Four lines rise behind the rear wall of a soldering oven and need a common support, 600 mm above the floor. Places along the wall are measured from the gas tube's axis.

- The lines lie at 0 (gas tube), 137 (exhaust hose), 187 (rigid copper relief pipe) and 223 mm (sample tube).
- Each is held by a P-clip with one M4 screw, at 12.75, 161.8, 201.4 and 234 mm.
- The relief pipe is 12.7 mm thick and can't give way: its axis runs 58 mm from the wall's inner face. Its clip takes up 8 mm between that axis and the clip's seat. The other lines can flex.
- The wall is 2 mm sheet and must show no screw heads outside.
- Clips are fitted from inside the cabinet, with one hand.
- A hand may tug any line away from the wall with 50 N.
- Needed: 30 a year, one per machine.

Only the copper pipe dictates a distance. From its 58 mm I take 8 mm for the clip and 0.5 mm for the head of a rivet nut, and so put the bridge's face 49.5 mm off the wall. The hoses bend to suit.

The part is a 30 mm wide strip of S235, cut by laser and folded into a hat with legs 300 mm apart. Its two feet are spot-welded to the wall, which leaves the outside free of screws.

Four 6 mm holes take M4 rivet nuts, so a clip goes on from the front with nothing to hold behind. At the exhaust hose's hole 24 mm of the width remain. The hose itself lies 24.8 mm to one side of that hole. A tug of 50 N on it loads the farther leg with 20.5 N, which over 201.8 mm bends the strip at the hole with 4.1 N m and gives 115 MPa in 3 mm steel. At 2 mm it would be 259 MPa, above the yield of 235.

CAD program (OpenSCAD, mm):

```openscad
// Clip bridge. Spot-welded inside the rear wall; the rising lines are clipped to it.
// x runs along the wall, with the gas tube's axis at -175; y = 0 is the wall's outer face, and z = 0 the middle of the strip's width.

$fn = 96;
eps = 0.01;

SIDES = [-1, 1];
RIVET_HOLE = 6;
RIVET_HEAD = 0.5;
WALL = 2;
PORT_PITCH = 52.5;
RISER_Y = 60;
WATER_OUT_X = -350;
PROCESS_X = WATER_OUT_X + 6 * PORT_PITCH;
GAS_TUBE = 9.5;
BRONZE_BRANCH = 26;
RELIEF_REACH = 21;
SAMPLE_TUBE = [6, 4];
BRIDGE_X = [-215, 85];
BRIDGE_W = 30;
BRIDGE_T = 3;
CLIP_REACH = 8;
BRIDGE_FACE = RISER_Y - 8 - RIVET_HEAD;
// gas, exhaust, relief, sample
BRIDGE_CLIPS = [-175, -38, PROCESS_X + BRONZE_BRANCH + RELIEF_REACH, 48];
CLIP_BORES = [GAS_TUBE, 33.6, 12.8, SAMPLE_TUBE[0]];

left = BRIDGE_X[0];
right = BRIDGE_X[1];
foot = WALL + BRIDGE_T / 2;
top = BRIDGE_FACE - BRIDGE_T / 2;
flange = 25;
bend = BRIDGE_T * 1.5;  // radius at the middle of the sheet, one thickness inside

function arc(centre, r, from, to) =
    let (steps = $fn / 4)
    [for (i = [0:steps])
        let (a = from + (to - from) * i / steps)
        centre + r * [cos(a), sin(a)]];

// One face of the folded sheet, from the left foot to the right one.
function skin(side) =
    let (shift = side * BRIDGE_T / 2)
    concat(
        [[left - flange, foot + shift]],
        arc([left - bend, foot + bend], bend - shift, -90, 0),
        arc([left + bend, top - bend], bend + shift, 180, 90),
        arc([right - bend, top - bend], bend + shift, 90, 0),
        arc([right + bend, foot + bend], bend - shift, 180, 270),
        [[right + flange, foot + shift]]
    );

function reversed(points) = [for (i = [len(points) - 1:-1:0]) points[i]];

// From the middle of a line to the screw of its clip.
function clip_screw(bore) = bore / 2 + CLIP_REACH;

module folded() {
    linear_extrude(height = BRIDGE_W, center = true)
        polygon(concat(skin(SIDES[0]), reversed(skin(SIDES[1]))));
}

difference() {
    folded();
    for (i = [0:len(BRIDGE_CLIPS) - 1])
        translate([BRIDGE_CLIPS[i] + clip_screw(CLIP_BORES[i]), BRIDGE_FACE + eps, 0])
            rotate([90, 0, 0])
                cylinder(d = RIVET_HOLE, h = BRIDGE_T + 2 * eps);
}
```
